Design the magnets for a 14-pole wind generator that turns at up to 800 rpm.

From the shaft's axis: the steel core is 94 mm across and 110 mm long. Each of its 14 grooves has a flat floor at radius 44, 18.5 mm wide, and flanks that lean in by 8° a side toward the outside. Two magnets stand end to end in a groove and are glued there. The stator's bore is 102 mm, and at least 0.8 mm must stay free for running.

When the machine is shorted to brake it, the rotor sees 105 N m and a strong opposing field, while the winding may be at 120 °C. Damp air gets in. The generator should give as much voltage as its size allows. With 28 in each machine, we need 42,000 a year.

The most voltage from a given size calls for sintered NdFeB. The opposing field at high temperature calls for a heat-resistant grade: N42SH, good to 150 °C.

The magnet is 6 mm thick, from the groove's floor to radius 50, which leaves a 1 mm gap to the stator. Its back is rounded to that 50 mm radius, so the gap is even across the pole; a flat back would leave the gap wider at the middle than it need be.

The base is 18.4 mm wide, 0.05 mm a side less than the groove, for glue. The flanks lean in by 8° and lock the magnet under the groove's lips. It weighs about 42 g and pulls outward with only some 14 N at 800 rpm, so that shallow angle is enough. The length is 55 mm, half the core.

It is pressed in a magnetic field that runs through its thickness, sintered, ground on base and flanks, and nickel plated against the damp. Last, it is magnetised through its thickness. The poles alternate round the rotor, and the dovetail keeps a magnet from being turned over, so two kinds are needed: 14 in each machine with north on the round back and 14 with south, two alike in each groove.

The part in CadQuery (millimetres):

```python
"""Magnet."""

import math
import cadquery as cq

CORE_L = 110
STATOR_BORE = 102
AIR_GAP = 1
MAGNET_ROWS = 2
MAGNET_R = STATOR_BORE / 2 - AIR_GAP
MAGNET_T, MAGNET_W, MAGNET_DOVETAIL = 6, 18.4, 8
MAGNET_L = CORE_L / MAGNET_ROWS

# A flat base, dovetailed flanks and a round back.
base, half = MAGNET_R - MAGNET_T, MAGNET_W / 2
dovetail = math.radians(MAGNET_DOVETAIL)

# The corner where a flank meets the round back
flank_distance = base * math.sin(dovetail) + half * math.cos(dovetail)
corner_angle = math.asin(flank_distance / MAGNET_R) - dovetail
corner_x = MAGNET_R * math.cos(corner_angle)
corner_y = MAGNET_R * math.sin(corner_angle)

magnet = (
    cq.Workplane("XY")
    .moveTo(base, half)
    .lineTo(base, -half)
    .lineTo(corner_x, -corner_y)
    .threePointArc((MAGNET_R, 0), (corner_x, corner_y))
    .close()
    .extrude(MAGNET_L)
)

result = magnet
```
